In a toy's tongue drive, one short shaft joins a plastic crank to a plastic cam and keeps them timed to each other. Along the shaft from the crank's end, the crank sits at 0 to 5.45 mm, a free-running gear at 5.6 to 8.1 mm, a fixed plastic bearing at 8.25 to 14.25 mm, and the cam at 14.4 to 25 mm, whose hub turns in a second bearing. The gear's bore is 3.1 mm; the first bearing's widens from 3.1 to 3.2 mm away from the crank. The drive's clutch limits the torque to 0.115 N m. The crank's pin adds up to 29 N across the shaft, acting 1.6 mm beyond the crank's end. It turns at 73 rpm, greased, and 200,000 are needed a year.

Timing and strength settle this part. I take a 3 mm steel shaft, 25 mm long, which leaves 0.1 mm of play in the gear and at the bearing's narrow end.

The load hangs 1.6 + 8.25 = 9.85 mm from the bearing's edge. Bending is 29 × 9.85/2.65 = 108 MPa and torsion about 22 MPa, which cold-worked C10C carries easily.

Two flats, 0.45 mm deep, key the crank and the cam. They lie in one line and are ground in one pass, so the angle between the two parts does not depend on the assembler. The first runs 5.45 mm from one end and the second 10.6 mm from the other. Where they stop, the full round begins and serves as a shoulder for what is pressed on.

Between them 8.95 mm stays round for the gear and the bearing. The ends are chamfered 0.3 mm to enter the bores. Nickel plating keeps off rust.

CAD program (build123d, mm):

```python
"""Crank shaft. Crank and cam sit on two flats in line, and stop where these end."""

from build123d import *

draft = 0.75
end_play = 0.15
journal_d = 3
shaft_end = 0.1
crank_y = 1.6
ratchet_y = 7.2
cam_y = 16
crank_shaft_length = 25
shaft_flat = 0.45


def drafted(points, way, taper):
    """A prism on a polygon that narrows along the way by the taper."""
    base = Face(Wire.make_polygon(points))
    if base.normal_at().dot(Vector(way)) < 0:
        base = Face(Wire.make_polygon(points[::-1]))
    return Solid.extrude_taper(base, way, taper) if taper else Solid.extrude(base, way)


def pillar(points, z0, z1, taper=draft):
    """An upright rib on an outline (x, y), from its root at z0."""
    return drafted([(x, y, z0) for x, y in points], (0, 0, z1 - z0), taper)


def span(a0, a1, b0, b1):
    """The corners of a rectangle."""
    return [(a0, b0), (a1, b0), (a1, b1), (a0, b1)]


def turned(profile):
    """A half section (radius, height), ready to revolve about Z."""
    return Face(Wire.make_polygon([(r, 0, z) for r, z in profile]))


crank_seats = ((0, ratchet_y - end_play - crank_y), (cam_y - crank_y, crank_shaft_length))


def shaft_section(steps, start=0.0):
    """Half of a shaft with chamfered ends, from z = 0 up."""
    (first, _), (last, end) = steps[0], steps[-1]
    levels = [first * shaft_end, *[y - start for _, y in steps[:-1]], end - start - last * shaft_end]
    sides = [(d / 2, z) for (d, _), low, high in zip(steps, levels, levels[1:]) for z in (low, high)]
    return [(0, 0), (first * (0.5 - shaft_end), 0), *sides, (last * (0.5 - shaft_end), end - start), (0, end - start)]


def shaft(steps, start=0.0):
    with BuildPart() as wire:
        revolve(turned(shaft_section(steps, start)), axis=Axis.Z)
    return wire.part


with BuildPart() as wire:
    add(shaft([(journal_d, crank_shaft_length)]))
    add([pillar(span(journal_d / 2 - shaft_flat, journal_d, -journal_d, journal_d), low, high, 0) for low, high in crank_seats], mode=Mode.SUBTRACT)

result = wire.part
```
